Design the insulating wall of a vacuum feedthrough. One feedthrough carries heater current, the other thermocouple signals, and both use this piece.

- It closes a thin Kovar ring, 20 mm in bore and 20.8 mm outside. Datum: the ring's end face. At most 3 mm of the ring's depth may be used, as the wall below must stay free to flex.
- Four 1.6 mm pins pass through on a 7.9 mm square about the axis. They are molybdenum in one feedthrough and thermocouple extension alloys in the other.
- Each pin is sealed on the air side by a small Kovar cap, whose round foot is 5 mm across and needs a flat seat.
- Up to 40 V between pins, and between pins and ring.
- 1 bar of air outside, ultra-high vacuum inside; bakes at 250 °C.
- On the air side it must stay under 23 mm across, to clear the connector round it.
- 80 a year, two to a product.

Alumina insulates, seals and stands the bake, and it can be metallised for brazing. The piece is pressed and fired, then ground where it fits the ring.

A spigot 19.9 mm across reaches 3 mm into the ring and leaves 0.05 mm a side for braze. The ceramic goes inside because Kovar shrinks slightly more from brazing heat and so keeps it in compression. A 21 mm shoulder rests on the ring's end and sets the depth.

The pin holes are 1.8 mm, so the pins pass freely. The extension alloys grow more than alumina and would strain it if they were brazed in the holes. The seal is left to the caps, on a flat outer face metallised only under their feet. That leaves 2.9 mm of bare ceramic between feet, and about 4.4 mm over the edge to the ring, ample for 40 V.

The whole is 5 mm thick. Air bends it by only about 0.5 MPa (1.24 × 0.1 MPa × (10/5)²).

CAD program (OpenSCAD, mm):

```openscad
// Insulator. The spigot's vacuum end is z = 0, the ring's end face is z = 3, and the air side is up.

$fn = 96;

BRAZE_GAP = 0.05;
SEAL_BORE = 20;
SEAL_LAP = 3;
INSULATOR_D = 21;
INSULATOR_T = 5;
PIN_HOLE = 1.8;  // the pins pass it freely
PIN_PITCH = 7.9;
LEAD_Y = PIN_PITCH / 2;
ROWS = [LEAD_Y, -LEAD_Y];
PINS = [for (x = ROWS, y = ROWS) [x, y]];
eps = 0.01;

module holes(d, places) {
    for (p = places)
        translate([p[0], p[1], -eps])
            cylinder(d = d, h = INSULATOR_T + 2 * eps);
}

module insulator() {
    difference() {
        union() {
            cylinder(r = SEAL_BORE / 2 - BRAZE_GAP, h = SEAL_LAP + eps);
            translate([0, 0, SEAL_LAP])
                cylinder(d = INSULATOR_D, h = INSULATOR_T - SEAL_LAP);
        }
        holes(PIN_HOLE, PINS);
    }
}

insulator();
```
